Two of these wheels, one each side of a hub, guide a rubber track round the front of a beach robot.

- Datum: the track's middle plane; widths are measured outward from it.
- The track's inner face must run at 69 mm radius. The track is 128 mm wide; its guide lugs lie from 22 to 35 mm and are 14 mm high.
- The wheel turns with its axle. One wheel stays fixed on a 20.00 mm seat; the other must slide off a 19.80 mm seat for a track change. Both are the same part.
- A bearing's inner ring, 27 mm outside, ends at 36 mm. The wheel must bear on this ring only.
- From 50 mm outward, an axle head or a loose sleeve up to 26 mm across needs room. On the sliding wheel, a disc lies at 66 mm, clamped to the axle's shoulder; the sleeve ends 0.2 mm short of it.
- Load: 900 N on each wheel at peak track pull.
- Wet sand and salt. 48 a year.

Acetal doesn't rust, and at 48 a year the wheel is turned from bar, which needs no mould.

The rim is 138 mm across and runs from 38 to 66 mm, so it passes the guide lugs with 3 mm to spare. A 26 mm boss reaches in to 36 mm and touches only the bearing's inner ring.

One bore serves both seats. At 19.91 mm it grips the 20.00 mm seat by 0.09 mm and slides on the 19.80 mm seat with 0.11 mm of play. It is 14 mm long, so the load presses on it with 900 / (14 × 20) = 3.2 MPa on average. But the track bears on the rim from 38 to 64 mm, so the load acts at 51 mm, 8 mm outward of the bore's middle. On the fixed wheel this adds 6 × 900 × 8 / (20 × 14²) = 11 MPa at the bore's outer end. The load's 14 MPa there is still well below acetal's yield, at some 65 MPa. The sliding wheel has no grip to hold it square, so it leans on the bearing's ring and the disc. Even if only the last 3 mm of its bore carried the load, that would be 900 / (3 × 20) = 15 MPa.

Outside the 12 mm web the wheel is a cup with a 6 mm rim. The cup saves weight and takes the axle head or the sleeve. The sliding wheel's disc lies against the rim's end.

The part in build123d (millimetres):

```python
"""Upper wheel."""

from build123d import *

EDGE = 0.5  # lead-in chamfer on turned pieces
TIGHT_IN_PLASTIC = 0.09
B6004 = (20, 42, 12)
UPPER_D = 138
HUB_HALF = 36
WHEEL_FROM, WHEEL_WEB, WHEEL_TO, WHEEL_RIM = 38, 50, 66, 6


def half_section(outside, inside=()):
    """Half of a turned piece, from steps (diameter, from, to) outside and inside. Every outer corner has a lead-in."""
    bore = inside or [(0, outside[0][1], outside[-1][2])]
    ring = [(d / 2, z) for d, *ends in outside for z in ends] + [(d / 2, z) for d, *ends in reversed(bore) for z in reversed(ends)]
    ring, corners = [Vector(r, z) for r, z in ring], []
    for before, corner, after in zip(ring[-1:] + ring, ring, ring[1:] + ring[:1]):
        come, go = corner - before, after - corner
        if corner.X and come.cross(go).Z > 0 and min(come.length, go.length) > 2 * EDGE:
            corners += [corner - come.normalized() * EDGE, corner + go.normalized() * EDGE]
        else:
            corners.append(corner)
    return Face(Wire.make_polygon([(c.X, 0, c.Y) for c in corners]))


d = UPPER_D

with BuildPart() as wheel:
    revolve(half_section([(26, HUB_HALF, WHEEL_FROM), (d, WHEEL_FROM, WHEEL_TO)],
                         [(B6004[0] - TIGHT_IN_PLASTIC, HUB_HALF, WHEEL_WEB), (d - 2 * WHEEL_RIM, WHEEL_WEB, WHEEL_TO)]), Axis.Z)

result = wheel.part
```
